An emergency stop button sits by the right hand of a multicopter's passenger. Pressing it by accident would drop the craft, so it needs a guard that still lets a hand use it at once. Datum: the button's axis, on the top face of its bracket.

- The button fits a 22.3 mm hole. Its bezel is 29 mm across and clamps down whatever lies under it.
- Its mushroom head is 40 mm across, and its top is 29 mm above the face that the bezel sits on.
- The bracket's outer edge is 20 mm to the right of the datum.
- Mounting screws and a second button stand nearby; keep within a radius of 38 mm.
- A forearm or palm laid on the guard must not reach the mushroom. Fingers must.
- The button may be pushed with 300 N.
- Used outdoors; rain must not collect.
- One a year.

A round cup under the bezel guards the button from every side and needs no screws, since the button clamps it. It is printed in ASA on its floor, with no supports, and ASA stands the weather.

The rim is 46 mm high. With a 2 mm floor under the bezel, the mushroom's top is at 31 mm, so the rim stands 15 mm over it. An arm or palm rests on the rim, and fingertips go in. The cup is 66 mm across with a 3 mm wall, which leaves 10 mm all round the mushroom. The rim is rounded to 1.2 mm for the hand.

A push of 300 N passes through the floor under the bezel. On a ring of 29 mm by 22.3 mm that is about 1.1 MPa, so 2 mm of plastic is enough.

An open cup would fill with rain. A 4 mm drain hole sits 25 mm to the right of the axis, just beyond the bracket's edge, so the water falls clear.

The model, in FreeCAD:

```python
"""Stop shroud. A cup under the button's bezel: an arm or a palm lands on its rim, and only fingers reach the mushroom."""

import FreeCAD as App
import Part
from FreeCAD import Vector

STOP_HOLE = 22.3  # IEC 60947-5-1, 22 mm
SHROUD_D, SHROUD_H, SHROUD_WALL, SHROUD_FLOOR = 66, 46, 3, 2  # its rim stands 15 over the mushroom

shroud = Part.makeCylinder(SHROUD_D / 2, SHROUD_H)
shroud = shroud.cut(Part.makeCylinder(SHROUD_D / 2 - SHROUD_WALL, SHROUD_H, Vector(0, 0, SHROUD_FLOOR)))
rim = [e for e in shroud.Edges if e.CenterOfMass.z > SHROUD_H - 0.01]
shroud = shroud.makeFillet(1.2, rim)
shroud = shroud.cut(Part.makeCylinder(STOP_HOLE / 2, SHROUD_FLOOR + 2, Vector(0, 0, -1)))
# rain runs out here
shroud = shroud.cut(Part.makeCylinder(2, SHROUD_FLOOR + 2, Vector(SHROUD_D / 2 - 8, 0, -1)))

result = shroud
Part.show(result)
```
